We need the upper main tube of a children's mountain bike frame, 2,000 a year. It ties the seat tube to the head tube.

Measure from the seat tube's axis, along your tube. The seat tube is 32 mm across and leans 76.3 degrees to your axis. The head tube's axis crosses yours at 504 mm; it is 48 mm across and stands at 77.3 degrees. The down tube, 40 mm across, meets the head tube's axis 10 mm below yours and falls away from you at 21.7 degrees, so the two run into each other near the head. All three are 6061 aluminium, and the finished frame is heat treated as a whole. A 5 mm hole in the head tube's wall opens into your tube and vents it; the seat tube has none.

The worst case, a blow on the front wheel, bends your head end with about 76 N·m. The bicycle gets wet and muddy, and is jumped.

The neighbours are 6061, so this tube is too: it welds to them and comes up to T6 with the whole frame. Stock drawn tube, sawn, mitred and drilled, needs no tool of its own.

I take 30 mm outside and a 2.5 mm wall. The section modulus is 1,372 mm³, so 76 N·m gives 55 MPa against a yield of about 240 MPa. That leaves room for the welds and for repeated landings. The wall is the same throughout, so the ends have the full 2.5 mm to weld to.

The seat end has one round mitre, for the 32 mm tube. The head end has two. One fits the 48 mm head tube. The other fits the down tube, which starts to cut into the underside about 70 mm before the head tube's axis. Following both cylinders keeps the weld gaps closed and joins the two main tubes directly behind the head. White powder coat goes on after welding.

The tube slopes down to the seat tube, where it is welded shut, so water that comes in through the head tube's vent, in the quench or on the trail, would stay there. A 5 mm hole through the underside, 25 mm from the seat tube's axis, lets it out, all but about 0.3 ml that lies below the hole's edge and dries out through it. The hole leaves about 10 mm to the mitre for the weld. Even if the full 55 MPa reached that end, three times as much at the hole's edge would be 165 MPa, still under yield.

The model, in FreeCAD:

```python
"""Top tube."""

import FreeCAD as App
import Part
from FreeCAD import Vector

TYRE_R, WHEELBASE, BRACKET_X, BRACKET_DROP = 307, 930, 377, 30
HEAD_ANGLE = 74
SEAT_ANGLE = 75
RAKE = 44
HEAD_D = 48
TOP_D, TOP_WALL, TOP_AT_SEAT, TOP_AT_HEAD = 30, 2.5, 238, 472
DOWN_D = 40
DOWN_AT_HEAD = 462
SEAT_D = 32
DRAIN_D, DRAIN_AT = 5, 25  # in the underside, from the seat tube's axis


def location(origin, angle=0):
    return App.Placement(origin, App.Rotation(Vector(0, 1, 0), angle))


def side(origin, toward):
    """Axes in the side view: X toward a point, Z toward the drive side."""
    x, z = toward - origin, Vector(0, -1, 0)
    return App.Placement(origin, App.Rotation(x, z.cross(x), z, "ZXY"))


def point(place, *xyz):
    return place.multVec(Vector(*xyz))


BRACKET = Vector(BRACKET_X, 0, TYRE_R - BRACKET_DROP)
FORK = location(Vector(WHEELBASE, 0, TYRE_R), HEAD_ANGLE - 90) * location(Vector(-RAKE, 0, 0))
SEAT = location(BRACKET, SEAT_ANGLE - 90)
TOP = side(point(SEAT, 0, 0, TOP_AT_SEAT), point(FORK, 0, 0, TOP_AT_HEAD))
DOWN = side(BRACKET, point(FORK, 0, 0, DOWN_AT_HEAD))
TOP_L = (point(FORK, 0, 0, TOP_AT_HEAD) - point(TOP, 0, 0, 0)).Length
DOWN_L = (point(FORK, 0, 0, DOWN_AT_HEAD) - BRACKET).Length
HEAD_TUBE = FORK * location(Vector(0, 0, TOP_AT_HEAD)), HEAD_D
SEAT_TUBE = SEAT * location(Vector(0, 0, TOP_AT_SEAT)), SEAT_D
DOWN_TUBE = DOWN * location(Vector(DOWN_L / 2, 0, 0), 90), DOWN_D


def mitres(place, *tubes):
    cutters = []
    for at, d in tubes:
        cutter = Part.makeCylinder(d / 2, 800, Vector(0, 0, -400))
        cutter.Placement = place.inverse() * at
        cutters.append(cutter)
    return cutters


X = Vector(1, 0, 0)
result = Part.makeCylinder(TOP_D / 2, TOP_L, Vector(0, 0, 0), X)
result = result.cut(Part.makeCylinder(TOP_D / 2 - TOP_WALL, TOP_L, Vector(0, 0, 0), X))
for mitre in mitres(TOP, SEAT_TUBE, HEAD_TUBE, DOWN_TUBE):
    result = result.cut(mitre)
# The seat end is the low one: the drain goes through the lower wall only
result = result.cut(Part.makeCylinder(DRAIN_D / 2, TOP_D, Vector(DRAIN_AT, 0, 0), Vector(0, -1, 0)))
Part.show(result)
```
